Cooling air enters an instrument through floor slots and should rise through a notch in the circuit board above. This part keeps it from spreading under the rest of the board.

Take x from the case's centreline and y from its rear edge. The gap between floor and board is 8 mm. The slots cover x -98 to -18, y 58.5 to 201.5. The notch covers x -116 to -102, y 90.5 to 193.5, next to the case's side wall at x -125.5. The board spans y 50 to 210 here. Hexagon spacers, 5.5 mm across flats, stand at (-112, 60.5), (-112, 205), (0, 60.5) and (0, 205). A flat ribbon cable must squeeze past, above or below the part.

Flow is about 9 m³/h at less than 30 Pa, so small leaks are harmless. It sits in a mains-powered unit and mustn't feed a fire. We build 300 a year.

Soft foam seals against both floor and board and lets the ribbon press its own way through. I choose a self-adhesive, flame-retardant, closed-cell sheet, 8 mm thick to fill the gap, cut with a steel-rule die.

The shape is a U, 110 x 160 mm outside, open toward the side wall where the notch is. Its walls are 8 mm wide, as wide as they are high, so they don't tip over when the board comes down. Inside, it clears the slots by 5 mm at the closed end and 0.5 mm at front and rear. The closed end stops at x -5, short of the two spacers at x 0.

The spacer at (-112, 205) stands in the way of the front arm, so that arm ends 7 mm early, at x -108. Some air leaks there and along the side wall, which this low pressure allows. The spacer at (-112, 60.5) presses 0.25 to 0.7 mm into the inner edge of the rear arm, depending on how it is turned, and the soft foam gives way.

CAD program (CadQuery, mm):

```python
"""Air baffle. Shuts the room under the board on three sides, so that the air from the slots rises through the notch in the board."""

import cadquery as cq

SPACER_L = 8
SPACERS = [(-112, 60.5), (-112, 205), (0, 60.5), (0, 205), (112, 110), (112, 205)]
BAFFLE_X, BAFFLE_Y, BAFFLE_W = (-115, -5), (50, 210), 8

(left, right), (rear, front) = BAFFLE_X, BAFFLE_Y
side = cq.Workplane("XY", origin=(left, (rear + front) / 2, 0))
room = side.box(right - left - BAFFLE_W, front - rear - 2 * BAFFLE_W, SPACER_L, centered=(False, True, False))
spacer = cq.Workplane("XY").center(*SPACERS[1]).rect(8, 12).extrude(SPACER_L)

baffle = (
    side.box(right - left, front - rear, SPACER_L, centered=(False, True, False))
    .cut(room)
    .cut(spacer)
)

result = baffle
```
